On a drone's nose, a plastic hood stands on three posts above the flat roof of the electronics box. A gap stays open under its rim, and spray would blow in. This part closes it.

- The gap is 13 mm high.
- The rim is 2.5 mm thick. Its rear edge runs straight across. From there its sides run forward, 103 mm from the centre line at the back and 107.5 mm at the front. The front is closed by another cover.
- The box's roof ends 117 mm ahead of the rear edge.
- Two M4 button-head screws hold the roof down, 27 mm ahead of the rear edge and 112 mm to each side of the centre line. Their heads are 7.6 mm across, and they go in after the seal is glued on.
- The hood is screwed down from inside the box; the seal must not push it off its posts.
- It only keeps out splashes, as the electronics are sealed.
- Sun, -10 to 50 °C.
- 1,000 a year.

The hood's height is set by its posts, so the seal must follow the gap and not fix it. Soft closed-cell foam does that and takes up no water. It is 18 mm high and is pressed to 13, about 28 %, which keeps it touching when the mouldings vary, without lifting the hood.

It is one U-shaped piece, open to the front. Three separate strips would leave joints at the two rear corners, where spray could get in.

The side legs are 12 mm wide at the back and 15 mm at the front, and the rear leg is 14 mm. The 2.5 mm rim therefore lands on foam even if the piece is glued 2 mm off. The legs end 4 mm short of the roof's front edge.

The two roof screws set the outer rear corners, which lie 105 mm off the centre line. At 109 mm the legs would be 15 mm wide all along, but 1.3 mm of foam would lie under the edge of each head and be clamped there. At 105 mm the foam clears the heads by 1.6 mm, so it may be glued up to 1.5 mm off to the side. It still reaches 2.6 mm outside the rim beside the screws, and 2.3 mm at the rear corners.

The outline is flat and the height constant, so a laser cuts it from sheet without any tool. It is glued to the box, and the hood comes down on it.

CAD program (FreeCAD, mm):

```python
"""Hood seal. Black foam under the hood's rim.

x points forward from the drone's middle, and the rim's rear edge lies at x = 303; y = 0 is the centre line.
The seal is drawn unpressed and stands on z = 0, the box's roof; BOX_TOP and HOOD_RIM are heights above the ground.
"""

import FreeCAD as App
import Part
from FreeCAD import Vector

BOX_TOP = 722
BOX_FRONT = 420
HOOD_RIM = 735


def both_sides(points):
    """Points of the left half, and their mirror images in reverse order."""
    return [*points, *[(x, -y) for x, y in reversed(points) if y]]


# The sides draw in toward the rear, clear of the roof screws' heads at x = 330, y = 112 on each side.
points = [Vector(x, y, 0) for x, y in both_sides([(298, 105), (BOX_FRONT - 4, 111), (BOX_FRONT - 4, 96), (312, 94)])]
seal = Part.Face(Part.makePolygon([*points, points[0]])).extrude(Vector(0, 0, HOOD_RIM - BOX_TOP + 5))

result = seal
Part.show(result)
```
